- A frictionless hinge for the moving parts of a laboratory balance; the same piece serves its lever and its guide arms.
- It joins two flat aluminium seats, 7 mm wide at the narrowest, whose edges lie 1.5 mm either side of the hinge line.
- Each seat has an M2.5 screw 4.6 mm from the hinge line, with a 6 mm washer.
- Motion: up to 0.71° either way, for the life of the balance, with as little restoring torque as possible and no creep.
- Load along the piece: up to 5 N, pull or push, when the pan is overloaded off centre.
- It works beside a strong magnet, which must not attract it.
- 30,000 a year.

A bending strip has no friction or play. Beryllium copper is non-magnetic, springs back with little creep, and comes as mill-hardened strip, so it is blanked and needs no heat treatment. 30,000 a year pay for a compound die, which cuts outline and holes in one stroke.

The push sets the thickness. At 0.1 mm the 2.5 mm waist, 3 mm long, buckles at about 30 N even if one end can shift sideways. At 0.05 mm it would buckle at under 4 N, less than the load.

The strip is 6.5 mm wide under the washers and 2.5 mm at the hinge, which makes it less than half as stiff as a plain strip. Radii of 1 mm lead into the waist. Bending to 0.71° gives about 30 MPa and 5 N adds 5 / 0.25 = 20 MPa, both small for this alloy. The 2.7 mm holes leave the screws a little room for alignment.

The part in OpenSCAD (millimetres):

```openscad
// Flexure.

$fn = 96;

FLEX_T = 0.1;
FLEX_W = 6.5;
FLEX_HOLE = 4.6;  // hole from the hinge
FLEX_FREE = 1.5;  // seat edge from the hinge
FLEX_WAIST = 2.5;
FLEX_BORE = 2.7;
eps = 0.01;

function unit(v) = v / norm(v);

// The arc of radius r that rounds corner p between its neighbours a and b.
function arc(a, p, b, r) =
    let (
        u = unit(a - p),
        v = unit(b - p),
        half = acos(u * v) / 2,
        centre = p + unit(u + v) * r / sin(half),
        from = p + u * r / tan(half) - centre,
        start = atan2(from[1], from[0]),
        sweep = sign(cross(-u, v)) * (180 - 2 * half),
        steps = ceil($fn * abs(sweep) / 360)
    )
    [for (i = [0:steps]) centre + r * [cos(start + sweep * i / steps), sin(start + sweep * i / steps)]];

function xy(p) = [p[0], p[1]];

// A face from corners [u, v, radius].
module rounded(points) {
    n = len(points);
    polygon([
        for (i = [0:n - 1])
            each arc(xy(points[(i + n - 1) % n]), xy(points[i]), xy(points[(i + 1) % n]), points[i][2])
    ]);
}

function mirrored(half) =
    concat(half, [for (i = [len(half) - 1:-1:0]) [-half[i][0], half[i][1], half[i][2]]]);

// A flexure along y, waisted at the hinge: its corners and its two holes.
x = FLEX_W / 2;
holes = [[0, -FLEX_HOLE], [0, FLEX_HOLE]];
corners = mirrored([
    [x, holes[0][1] - x, 0.5],
    [x, -FLEX_FREE, 0.3],
    [FLEX_WAIST / 2, -FLEX_FREE, 1],
    [FLEX_WAIST / 2, FLEX_FREE, 1],
    [x, FLEX_FREE, 0.3],
    [x, holes[1][1] + x, 0.5]
]);

module leaf(corners, holes) {
    difference() {
        linear_extrude(FLEX_T)
            rounded(corners);
        for (p = holes)
            translate([p[0], p[1], -eps])
                cylinder(d = FLEX_BORE, h = FLEX_T + 2 * eps);
    }
}

leaf(corners, holes);
```
